This is the soft seat of a fast diaphragm valve that doses reactive vapours into a vacuum chamber. Each machine has three such valves, so 120 seats a year.

Heights are from the plane on which the diaphragm's rim is clamped. A round pocket in the 316L valve body, 7.6 mm across, has its rim 0.8 mm below that plane and its floor 3.4 mm below. Vapour rises through a 4 mm hole in the floor. To shut, a stem with a flat 5.5 mm tip presses the metal diaphragm flat in the clamping plane with 200 N. Gas leaves through the ring-shaped space round the seat, which is 17.5 mm across.

The seat meets trimethylaluminium and water vapour at up to 200 °C. It must seal without grease, stay put when the diaphragm springs away, and keep its height over many cycles.

PFA stands both vapours and 200 °C, and is soft enough to seal against a bare metal foil. But it creeps. The stem's tip loads a ring from the 4 mm hole out to 5.5 mm. All 200 N on it would be 200 N / 11 mm² = 18 MPa, more than hot PFA can hold unsupported.

So the pocket walls in its outside. The seat is 7.56 mm across, 0.04 mm under the pocket, and rests on the floor. Near the top the outside slopes from 7.56 to 7 mm. The body's rim is driven over this shoulder and holds the seat down all round.

Above the shoulder a ring 7 mm across stands 0.8 mm clear of the pocket. That brings the sealing face, 3.4 mm above the floor, level with the diaphragm's clamped rim, and leaves a channel round it for the gas. The 4 mm hole continues the body's. I turn it from rod with the sealing face outward; 120 a year would not repay a mould.

The pocket alone wouldn't keep the seat's height. It backs only the outside, up to 0.8 mm below the face. The top ring and the wall of the 4 mm hole stand free, and there hot PFA yields at about 5 MPa, under a third of the 18 MPa. The diaphragm, 0.3 mm thick and domed 0.5 mm, takes part of the 200 N to flatten. As a plate pressed at its middle it takes about 160 N if its rim is held rigidly, but only 65 N if the rim can tilt, which would leave 135 N / 11 mm² = 12 MPa on the seat. So I have asked the spring's designer for a weaker spring, and to have this force measured in each valve and the spring shimmed up to 30 N more, 95 to 190 N in all. Shims only add force, so the 200 N spring can't stay. Until the weaker one is fitted, the seat won't keep its height. Any spring weaker than the diaphragm would leave the valve open. The shimmed spring leaves 30 N on the seat: 30 N / 11 mm² = 2.7 MPa. While the chamber is pumped out, the air above the diaphragm adds about 10 N: 40 N / 11 mm² = 3.6 MPa, still under 5 MPa. A full bar in the 4 mm hole lifts with only 1.3 N, but tightness at 30 N is still to be tested, hot and cold. So is the seat's height after many cycles at 200 °C, as PFA creeps below its yield point too.

The model, in build123d:

```python
"""Valve seat. PFA creeps at 200 C: the pocket walls in its outside up to SEAT_RIM, and the staked rim holds it down.
Its top stands free, so the valve's spring must leave no more than 30 N on it.

The plane on which the diaphragm's rim is clamped is z = SEAT_Z, and z points toward the diaphragm.
"""

from build123d import *

SEAT_Z = 16.4
SEAT_D = 7
SEAT_BORE = 4
SEAT_FLOOR = 13
SEAT_RIM = 15.6
SEAT_POCKET = 7.6
LIP_H = 0.6


def turned(*profile, mode=Mode.ADD):
    """A profile of (diameter, z) revolved about z."""
    with BuildSketch(Plane.XZ) as section:
        Polygon(*[(d / 2, z) for d, z in profile], align=None)
    revolve(section.sketch, Axis.Z, mode=mode)


play = 0.04
with BuildPart() as seat:
    turned((SEAT_BORE, SEAT_FLOOR), (SEAT_POCKET - 0.4, SEAT_FLOOR), (SEAT_POCKET - play, SEAT_FLOOR + 0.3), (SEAT_POCKET - play, SEAT_RIM - LIP_H + play),
           (SEAT_D, SEAT_RIM), (SEAT_D, SEAT_Z), (SEAT_BORE, SEAT_Z))

result = seat.part
```
